A gas discharge tube sits crosswise between two plug blades in a surge cartridge. This conductor joins one end of the tube to one blade. The datum is the tube's centre.

- Tube: 8 mm long, so each end face is 4 mm from the centre plane; solderable over a 17 mm circle.
- Blade: 1 mm thick, lying on the centre plane. Its tail offers a solder area from 13.5 to 17.9 mm above the datum, about 7.5 mm wide.
- The other end of the tube connects in the same way to a second blade, the same distance below. One design should serve both places.
- A plastic wall lies 4.9 mm from the centre plane on one side.
- Surge: 50 kA, about 34,000 A²s, once; no current otherwise.
- Two per cartridge make 400,000 a year.

Tube face and blade face are parallel but 3.5 mm apart in depth, so a flat strip with one joggle joins them. I step it at 45°, with 0.8 mm inside radii.

The strip is 7 mm wide, to suit the blade's tail, and 0.8 mm thick, which leaves 0.1 mm to the plastic wall. A surge warms its 5.6 mm² by 0.0051 x 34,000 / 5.6², under 6 K, so solder and tube don't notice it.

On the tube it runs from 4 mm below the centre to past the edge of the solderable circle, for a broad joint. On the blade it covers the tail's full 4.4 mm, nearly all of it flat.

Turned half round about the axis on which the cartridge plugs in, the same strap fits the tube's other end and the lower blade. One progressive die therefore makes all of them, in copper that is tinned for soldering.

CAD program (OpenSCAD, mm):

```openscad
// Tube strap. The tube's centre is at [0, TUBE_Y, 0], not at the origin; x runs along the tube, z up.

$fn = 96;

BLADE_T = 1;
TAIL_Y = -31.5;
TAIL_Z = [13.5, 17.9];
LEAD_W = 7;
PLATE_T = 0.8;
TUBE_L = 8;
TUBE_Y = TAIL_Y + LEAD_W / 2;
TUBE_LINE = [
    for (p = [[TUBE_L, -4], [TUBE_L, 10], [BLADE_T, TAIL_Z[0]], [BLADE_T, TAIL_Z[1]]])
        [(p[0] + PLATE_T) / 2, p[1]]
];

function heading(a, b) = atan2(b[1] - a[1], b[0] - a[0]);
function left(angle) = [-sin(angle), cos(angle)];

// Arc around one bend, shifted to the left of the middle line.
function bend(a, p, b, radius, shift) =
    let (
        start = heading(a, p),
        turn = heading(p, b) - start,
        side = sign(turn),
        centre = p - radius * tan(abs(turn) / 2) * [cos(start), sin(start)]
            + side * radius * left(start),
        steps = ceil($fn * abs(turn) / 360)
    )
    [for (i = [0:steps]) centre + (shift - side * radius) * left(start + turn * i / steps)];

// One long edge of the strip, from end to end.
function strip_edge(line, radius, shift) =
    let (n = len(line) - 1)
    concat(
        [line[0] + shift * left(heading(line[0], line[1]))],
        [for (i = [1:n - 1]) each bend(line[i - 1], line[i], line[i + 1], radius, shift)],
        [line[n] + shift * left(heading(line[n - 1], line[n]))]
    );

// The edge view of a strip that is bent along its middle line.
module ribbon(line, thickness, radius) {
    one = strip_edge(line, radius + thickness / 2, thickness / 2);
    other = strip_edge(line, radius + thickness / 2, -thickness / 2);
    polygon(concat(one, [for (i = [len(other) - 1:-1:0]) other[i]]));
}

translate([0, TUBE_Y, 0])
    rotate([90, 0, 0])
        linear_extrude(height = LEAD_W, center = true)
            ribbon(TUBE_LINE, PLATE_T, PLATE_T);
```
